Please design the bobbin of a single-coil guitar pickup. It holds 9,500 turns of 0.063 mm enamelled wire, which must measure 7 to 9 kilohm, and it is the body that the parts behind it are screwed to.

Positions are from its centre:
- Six M3 steel screws at 10 mm pitch on the long centre line, heads 5 mm across and 3 mm high toward the strings. The player turns them, they must hold their setting, and a screwdriver pushes with 50 N.
- On the back lie a steel bar 57 x 5 mm and, against each long side of it, a magnet 57 x 12.7 mm, all 3.2 mm thick. The magnets must not creep endways.
- One 3 mm thread-forming screw, 20 mm off centre, clamps them and reaches 7.2 mm into the bobbin.
- Two 1 mm leads leave through the back.
- A blind hole in the middle, open to the back, takes the winder's spindle, and a spare pilot 10 mm to each side of it is for soapbar mounting.

Room: 82.5 x 37.5 mm, and 9.6 mm between cover and magnets. We build 10,000 a year and want no inserts.

Screws that form their own threads need a tough plastic, so the bobbin is ABS, injection moulded with two side slides that shape the winding gap.

A 58 x 7.5 mm core and a 6.5 mm gap take the wire in a 9 mm build at 51% copper. The mean turn is 152.8 mm, which gives 8.0 kilohm. Flanges of 81 x 32 mm stand well outside the coil, and taper 0.6° so that the slides draw.

Each M3 screw has a bore of 2.5 to 2.6 mm over 6.3 mm; friction there holds the setting, and 50 N makes only 0.9 MPa of shear. Seats 5.5 mm wide and 1.8 mm deep let the heads sink. The clamping screw gets a 2.35 mm pilot, slightly wider toward the faces. The pilots are repeated symmetrically.

Four ribs, 1.5 mm high, stop the magnets' ends at 0.2 mm. Two 1.5 mm holes in the back flange pass the leads, one beside the core and one outside the winding.

The part in CadQuery (millimetres):

```python
"""Bobbin, lying face down: centred in x and y, with z = 0 on the strings' face and the magnets' side up."""

from math import cos, radians, sin, tan
import cadquery as cq

POLES, PITCH = 6, 10  # 50 mm string spacing
SCREW_X, SPARE_X = 2 * PITCH, PITCH  # assembly holes; soapbar mounting holes
BOBBIN_L, BOBBIN_W, BOBBIN_R, FLANGE_T, BOBBIN_DRAFT = 81, 32, 4.5, 1.3, 0.6
CORE_L, CORE_W, CORE_FILLET, WINDING_H = 58, 7.5, 0.4, 6.5
SEAT_D, SEAT_DEPTH, ENTRY_D, ENTRY_L = 5.5, 1.8, 3.4, 1  # room for the poles' heads and necks
BORE_D, PILOT_D = 2.5, 2.35  # as moulded: the poles and the assembly screw form their own tight threads
GATE_WALL = 2  # the floor of the middle hole, where the melt enters from the strings' side
STOP_L, STOP_T, STOP_H, STOP_PLAY = 8, 1, 1.5, 0.2  # ribs at both ends of each magnet
BOBBIN_H = WINDING_H + 2 * FLANGE_T
COIL_BUILD = 9
EXIT_D, FINISH_ANGLE = 1.5, -35  # the two leads leave the winding through holes in the back flange
MAGNET_L = 57
MAGNET_W = 12.7
KEEPER_W = 5
MAGNET_Y = (KEEPER_W + MAGNET_W) / 2
NECK_R = 0.2
POLE_XS = [(i - (POLES - 1) / 2) * PITCH for i in range(POLES)]
POLE_AT = [(x, 0) for x in POLE_XS]
SCREW_AT = [(-SCREW_X, 0), (SCREW_X, 0)]
SPARE_AT = [(-SPARE_X, 0), (SPARE_X, 0)]
COIL_END, COIL_R = (CORE_L - CORE_W) / 2, CORE_W / 2 + COIL_BUILD  # the winding's round end
START_EXIT = (CORE_L / 2 + EXIT_D, 0)
FINISH_EXIT = (COIL_END + (COIL_R + EXIT_D / 2) * cos(radians(FINISH_ANGLE)),
               (COIL_R + EXIT_D / 2) * sin(radians(FINISH_ANGLE)))
UP = (True, True, False)

taper = BOBBIN_W / 2 * tan(radians(BOBBIN_DRAFT))
gap = (  # the winding gap opens toward both sides
    cq.Workplane("YZ")
    .polyline([
        (0, FLANGE_T), (BOBBIN_W / 2, FLANGE_T - taper), (BOBBIN_W / 2, BOBBIN_H - FLANGE_T + taper),
        (0, BOBBIN_H - FLANGE_T), (-BOBBIN_W / 2, BOBBIN_H - FLANGE_T + taper), (-BOBBIN_W / 2, FLANGE_T - taper),
    ])
    .close()
    .extrude(BOBBIN_L / 2, both=True)
)
core = cq.Workplane("XY").slot2D(CORE_L, CORE_W).extrude(BOBBIN_H)
bobbin = (
    cq.Workplane("XY")
    .box(BOBBIN_L, BOBBIN_W, BOBBIN_H, centered=UP)
    .edges("|Z")
    .fillet(BOBBIN_R)
    .cut(gap)
    .union(core)
)
roots = cq.selectors.BoxSelector((-CORE_L / 2, -CORE_W / 2 - 0.1, 0), (CORE_L / 2, CORE_W / 2 + 0.1, BOBBIN_H))
bobbin = bobbin.edges(roots).edges("not |Z").fillet(CORE_FILLET)

seats = (  # seats for the poles' heads
    cq.Workplane("XY", origin=(0, 0, SEAT_DEPTH))
    .pushPoints(POLE_AT)
    .circle(SEAT_D / 2)
    .extrude(-SEAT_DEPTH, taper=-BOBBIN_DRAFT)
    .faces(">Z")
    .edges()
    .fillet(NECK_R)
)
entries = cq.Workplane("XY").pushPoints(POLE_AT).circle(ENTRY_D / 2).extrude(SEAT_DEPTH + ENTRY_L)

# cored from both faces
middle = cq.Workplane("XY", origin=(0, 0, BOBBIN_H / 2))
bores = (
    middle.pushPoints(POLE_AT)
    .circle(BORE_D / 2)
    .extrude(BOBBIN_H, both=True, taper=-BOBBIN_DRAFT, combine=False)
)
pilots = (
    cq.Workplane("XY", origin=(0, 0, BOBBIN_H / 2))
    .pushPoints(SCREW_AT + SPARE_AT)
    .circle(PILOT_D / 2)
    .extrude(BOBBIN_H, both=True, taper=-BOBBIN_DRAFT, combine=False)
)
bobbin = bobbin.cut(seats).cut(entries).cut(bores).cut(pilots)

result = (
    bobbin.copyWorkplane(cq.Workplane("XY", origin=(0, 0, BOBBIN_H)))
    .pushPoints([(0, 0)])
    .hole(PILOT_D, BOBBIN_H - GATE_WALL)  # for the winder's spindle
    .pushPoints([START_EXIT, FINISH_EXIT])
    .hole(EXIT_D, FLANGE_T)
    .rarray(MAGNET_L + 2 * STOP_PLAY + STOP_T, 2 * MAGNET_Y, 2, 2)
    .box(STOP_T, STOP_L, STOP_H, centered=UP)
)
```
